This wheel brings a motor's torque to the thin shaft that opens and closes a gripper's jaws. Zero height is the underside of the shaft's lower bearing; the wheel hangs below it.

- Shaft: 3.98 mm, ending at -9.5, with a 1.5 mm cross hole at -6. The pin is 8 mm long and must not stick out.
- Motor pinion: 20 teeth, module 0.5, 20°, shift +0.5, axis 15 mm away, from -4.5 to -0.5. The shaft turns at half its speed.
- At height 0 are the bearing's inner ring (4 × 5.4 mm) and, round it, an outer ring and a 17.6 mm nut that turn at another speed. Only the inner ring may be touched; the shaft needs 0.15 mm of end play.
- A fixed plate lies from -8.5 to -5, with a 10.5 mm opening.
- Torque 0.21 N m in use, 0.38 N m available continuously. Greased. 1,000 a year.

Half speed from 20 teeth asks for 40, and their sum of 60 at module 0.5 fits the 15 mm centres. A shift of -0.5 balances the pinion's. The tips come to 20.5 mm diameter, and the toothed face is 3.5 mm wide, from -4 to -0.5, so it clears both the nut above and the plate below.

A 5 mm boss rises 0.35 mm above the teeth. It can meet only the 5.4 mm inner ring and stops 0.15 mm short of it, which is the end play asked for.

The cross pin needs metal round it, so a hub 9 mm in diameter and 4 mm long reaches down into the plate's opening with 0.75 mm of air. The 8 mm pin stays inside it. At 0.38 N m the pin carries 95 N at each side of the shaft. A 0.8 mm radius joins hub and wheel.

The wheel is turned, cross-drilled and hobbed in 16MnCr5; the teeth are hardened and the bore is ground.

The model, in CadQuery:

```python
"""Shaft wheel. Its z = 0 is the underside of the toothed face, at height -4 in the brief; up is the same."""

from math import acos, cos, degrees, pi, radians, sin, tan
import cadquery as cq


def polar(radius, angle):
    return radius * cos(radians(angle)), radius * sin(radians(angle))


SMALL_LEAD = 0.15
GAP = 0.5  # from the top of the teeth to the nut and the bearing
MODULE, PRESSURE, BACKLASH = 0.5, 20, 0.04
WHEEL_TEETH = 40
WHEEL_SHIFT = -0.5
WHEEL_FACE = 3.5
HUB_H = 4
HUB_R = 0.8
HUB_D = 9
WHEEL_BOSS = 5
GEAR_BORE = 4.02
CROSS_PIN = 1.5
END_PLAY = 0.15
BOSS_TOP = WHEEL_FACE + GAP - END_PLAY


def tip_radius(teeth, shift=0):
    return MODULE * (teeth / 2 + 1 + shift)


def tooth_gaps(teeth, height, shift=0):
    """The gaps of an involute gear that has a tooth on +x."""
    pitch, alpha = MODULE * teeth / 2, radians(PRESSURE)
    base, root, rim = pitch * cos(alpha), pitch - (1.25 - shift) * MODULE, tip_radius(teeth, shift) + 0.05
    thick = MODULE * (pi / 2 + 2 * shift * tan(alpha)) - BACKLASH

    def half_gap(r):
        roll = acos(min(base / r, 1))
        return 180 / teeth - degrees(thick / 2 / pitch + tan(alpha) - alpha - tan(roll) + roll)

    radii = (base, (2 * base + rim) / 3, (base + 2 * rim) / 3, rim)
    upper = [polar(r, half_gap(r)) for r in radii]
    lower = [polar(r, -half_gap(r)) for r in reversed(radii)]
    gap = (
        cq.Workplane("XY")
        .moveTo(*polar(root, half_gap(root)))
        .lineTo(*upper[0])
        .spline(upper[1:], includeCurrent=True)
        .threePointArc((rim, 0), lower[0])
        .spline(lower[1:], includeCurrent=True)
        .lineTo(*polar(root, -half_gap(root)))
        .threePointArc((root, 0), polar(root, half_gap(root)))
        .close()
        .extrude(height)
        .val()
    )
    return (
        cq.Workplane("XY")
        .polarArray(0, 180 / teeth, 360, teeth)
        .eachpoint(lambda loc: gap.moved(loc))
    )


wheel = (
    cq.Workplane("XY")
    .circle(tip_radius(WHEEL_TEETH, WHEEL_SHIFT))
    .extrude(WHEEL_FACE)
    .cut(tooth_gaps(WHEEL_TEETH, WHEEL_FACE, WHEEL_SHIFT))
    .union(cq.Workplane("XY").circle(WHEEL_BOSS / 2).extrude(BOSS_TOP))
    .union(cq.Workplane("XY").circle(HUB_D / 2).extrude(-HUB_H))
)

# the corner between the hub and the toothed face
reach = HUB_D / 2 + 0.1
wheel = wheel.edges(
    cq.selectors.BoxSelector((-reach, -reach, -0.1), (reach, reach, 0.1), boundingbox=True)
).fillet(HUB_R)

# the bore, with its lead at the top
wheel = wheel.faces(">Z").workplane().hole(GEAR_BORE)
wheel = wheel.faces(">Z").edges(cq.selectors.RadiusNthSelector(0)).chamfer(SMALL_LEAD)

# the cross pin's hole, through the hub
wheel = wheel.cut(
    cq.Workplane("YZ", origin=(0, 0, -HUB_H / 2)).circle(CROSS_PIN / 2).extrude(HUB_D, both=True)
)

result = wheel
```
